This housing guides the three jaws of a 100 mm stationary air chuck and roofs its air chamber; heights run from its lower joint to its face at 32 mm, angles from jaw 1. The jaws, at 0, 120 and 240°, have 15.96 mm necks on flanges 30 × 5.96 mm that run at height 13, and each grips with 1,390 N, 33 mm above the face, in coolant and dust; a 29.96 mm rod slides through the centre, its O-ring sweeping 2.6 to 11.6, and the piston stops at 1.5. Six M4 screws from below (0°, 60°…), a 4 mm dowel (135°) and six M5 cap screws from above (30°, 90°…) share an 89 mm circle; a 78.96 mm spigot enters 6 mm, sealed by an O-ring round it at height 3, a flush 37.9 × 3 mm cover takes three M2 screws on a 34 mm circle between jaws, and an M5 fitting (−44°, height 11.5) brings 0.6 MPa air; 300 yearly.

The grip tips each jaw, so its flange presses hard on the slot's floor and roof near the ends. I turn the body from heat-treated 42CrMo4 bar, mill the T-slots and induction-harden their floors and roofs; the threads stay soft.

The slot is 16 mm wide at the neck and 30.6 mm at the flange, so only the neck guides sideways. Corner radii of 0.5 mm guard against quench cracks.

A 79 mm recess, 7 mm deep, takes the spigot and forms the chamber. It leaves a 6 mm floor under the slots. A 40 mm boss round the centre comes down to 1.5 mm: it stops the piston and lengthens the 30 mm bore, so the O-ring stays on plain wall below the slots.

The port lies above the chamber's roof, so its radial drilling meets an upright one at 32 mm radius, clear of the jaw slots.

The part in FreeCAD (millimetres):

```python
"""Body. Upper tier; z = 0 is the joint face."""

import FreeCAD as App
import Part
from FreeCAD import Vector
from math import cos, radians, sin, tan

OUTER_D = 100
BODY_H = 32
RIM_CHAMFER = 0.4
SEAM_CHAMFER = 0.3
EDGE = 0.2  # broken edges of slots and holes
SEAL_LEAD = 1  # the 30 degree lead-in that an O-ring passes
SEAL_LEAD_RISE = SEAL_LEAD * tan(radians(30))
BOLT_CIRCLE = 89
BOLT_ANGLES = range(30, 360, 60)
BOLT_HOLE_D = 5.5
BOLT_BORE_D, BOLT_BORE_DEPTH = 9, 6.5
SPIGOT_D = 79
ROOM_DEPTH = 7
BOSS_D, BOSS_Z = 40, 1.5  # the piston's upper stop, and its height above the joint
HOUSING_SCREW_ANGLES = range(0, 360, 60)
DOWEL_D, DOWEL_L, DOWEL_PROUD, DOWEL_ANGLE = 4, 10, 4, 135
DOWEL_PRESS = 0.02
M4_TAP = (4, 0.7, 3.3, 7.5, 10)
PORT_TAP = (5, 0.8, 4.2, 5, 7)
COVER_TAP = (2, 0.4, 1.6, 4.5, 6)
DRILL_POINT = 140
ROD_D = 30
PORT_ANGLE = -44
UPPER_PORT = 11.5
PORT_FLAT_H, PORT_FACE_R = 9, 49.7
AIRWAY_D = 2.5
AIRWAY_R = 32  # of the upright drilling into the upper chamber
JAW_ANGLES = (0, 120, 240)
BETWEEN_JAWS = tuple(a + 60 for a in JAW_ANGLES)
NECK_W, NECK_H = 16, 13
FLANGE_W, FLANGE_H = 30, 6
FLANGE_GAP = 0.3
CORNER_RADIUS = 0.5  # in the slots' corners, against cracks in the quench
ROOF_CHAMFER = 0.4  # clears the root of the jaw's neck
SLOT_H = NECK_H + FLANGE_H
REAM_RUN_OUT = 2  # pin holes go so much deeper than their pins
COVER_D = 38
COVER_H = 3
COVER_SCREW_CIRCLE = 34
X, Y, Z = Vector(1, 0, 0), Vector(0, 1, 0), Vector(0, 0, 1)


def polar(circle, angles, z=0):
    return [Vector(circle / 2 * cos(radians(a)), circle / 2 * sin(radians(a)), z) for a in angles]


def port_plane(z):
    """On a port's flat, its z pointing out of the chuck."""
    at = polar(2 * PORT_FACE_R, [PORT_ANGLE], z)[0]
    return App.Placement(at, App.Rotation(Z, PORT_ANGLE) * App.Rotation(Y, 90))


def turned(outline):
    """The solid that an outline of (radius, z) sweeps about z."""
    points = [Vector(radius, 0, z) for radius, z in outline]
    return Part.Face(Part.makePolygon(points + points[:1])).revolve(Vector(), Z, 360)


def drilled(d, depth, mouth=0):
    """A blind hole below z = 0, with the drill's point and a chamfered mouth."""
    point = d / 2 / tan(radians(DRILL_POINT / 2))
    return turned([(0, 0), (d / 2 + mouth, 0), *([(d / 2, -mouth)] if mouth else []), (d / 2, -depth), (0, -depth - point)])


def tapped(tap):
    """A blind tapped hole below z = 0."""
    d, _, drill_d, depth, drill_depth = tap
    point = drill_d / 2 / tan(radians(DRILL_POINT / 2))
    return turned([(0, 0), (d / 2 + 0.1, 0), (d / 2, -0.1), (d / 2, -depth), (drill_d / 2, -depth), (drill_d / 2, -drill_depth), (0, -drill_depth - point)])


def port(reach_r):
    """The flat at z = 0, and thread and airway below it, as far in as the radius reach_r."""
    hole = Part.makeBox(PORT_FLAT_H, 2 * PORT_FLAT_H, 1, Vector(-PORT_FLAT_H / 2, -PORT_FLAT_H, 0))
    hole = hole.fuse(tapped(PORT_TAP))
    hole = hole.fuse(drilled(AIRWAY_D, PORT_FACE_R - reach_r))
    return hole.removeSplitter()


r, rod, room = OUTER_D / 2, ROD_D / 2, SPIGOT_D / 2
seat_z, roof_z, floor_z = BODY_H - COVER_H, BODY_H - NECK_H, BODY_H - SLOT_H
body = turned([
    (rod + SEAL_LEAD_RISE, BOSS_Z), (BOSS_D / 2, BOSS_Z), (BOSS_D / 2, ROOM_DEPTH), (room, ROOM_DEPTH), (room, SEAL_LEAD), (room + SEAL_LEAD_RISE, 0),
    (r - SEAM_CHAMFER, 0), (r, SEAM_CHAMFER), (r, BODY_H - RIM_CHAMFER), (r - RIM_CHAMFER, BODY_H),
    (COVER_D / 2, BODY_H), (COVER_D / 2, seat_z), (rod + SEAM_CHAMFER, seat_z), (rod, seat_z - SEAM_CHAMFER), (rod, BOSS_Z + SEAL_LEAD)])

# T-slots
neck, flange = NECK_W / 2, FLANGE_W / 2 + FLANGE_GAP
half = [(flange, floor_z), (flange, roof_z), (neck + ROOF_CHAMFER, roof_z), (neck, roof_z + ROOF_CHAMFER), (neck, BODY_H - EDGE), (neck + EDGE, BODY_H)]
points = [Vector(0, y, z) for y, z in half] + [Vector(0, -y, z) for y, z in reversed(half)]
slot = Part.Face(Part.makePolygon(points + points[:1])).extrude(Vector(OUTER_D, 0, 0))
corners = [
    edge for edge in slot.Edges
    if abs(edge.CenterOfMass.x - OUTER_D / 2) < 1e-4 and abs(abs(edge.CenterOfMass.y) - flange) < 1e-4]
slot = slot.makeFillet(CORNER_RADIUS, corners)
for angle in JAW_ANGLES:
    body = body.cut(slot.rotated(Vector(), Z, angle))
body = body.removeSplitter()

# From the face: mounting holes and the cover's threads
bolt_hole = turned([
    (0, 0), (BOLT_BORE_D / 2 + EDGE, 0), (BOLT_BORE_D / 2, -EDGE), (BOLT_BORE_D / 2, -BOLT_BORE_DEPTH),
    (BOLT_HOLE_D / 2, -BOLT_BORE_DEPTH), (BOLT_HOLE_D / 2, -BODY_H - 1), (0, -BODY_H - 1)])
for at in polar(BOLT_CIRCLE, BOLT_ANGLES, BODY_H):
    body = body.cut(bolt_hole.translated(at))
for at in polar(COVER_SCREW_CIRCLE, BETWEEN_JAWS, seat_z):
    body = body.cut(tapped(COVER_TAP).translated(at))

# From the joint: housing threads, dowel hole and the upright airway
for at in polar(BOLT_CIRCLE, HOUSING_SCREW_ANGLES):
    body = body.cut(tapped(M4_TAP).rotated(Vector(), X, 180).translated(at))
for at in polar(BOLT_CIRCLE, [DOWEL_ANGLE]):
    dowel_hole = drilled(DOWEL_D - DOWEL_PRESS, DOWEL_L - DOWEL_PROUD + REAM_RUN_OUT, EDGE)
    body = body.cut(dowel_hole.rotated(Vector(), X, 180).translated(at))
for at in polar(2 * AIRWAY_R, [PORT_ANGLE]):
    body = body.cut(drilled(AIRWAY_D, UPPER_PORT + AIRWAY_D).rotated(Vector(), X, 180).translated(at))

# Closing port
body = body.cut(port(AIRWAY_R - AIRWAY_D).transformed(port_plane(UPPER_PORT).toMatrix()))

result = body.removeSplitter()
Part.show(result)
```
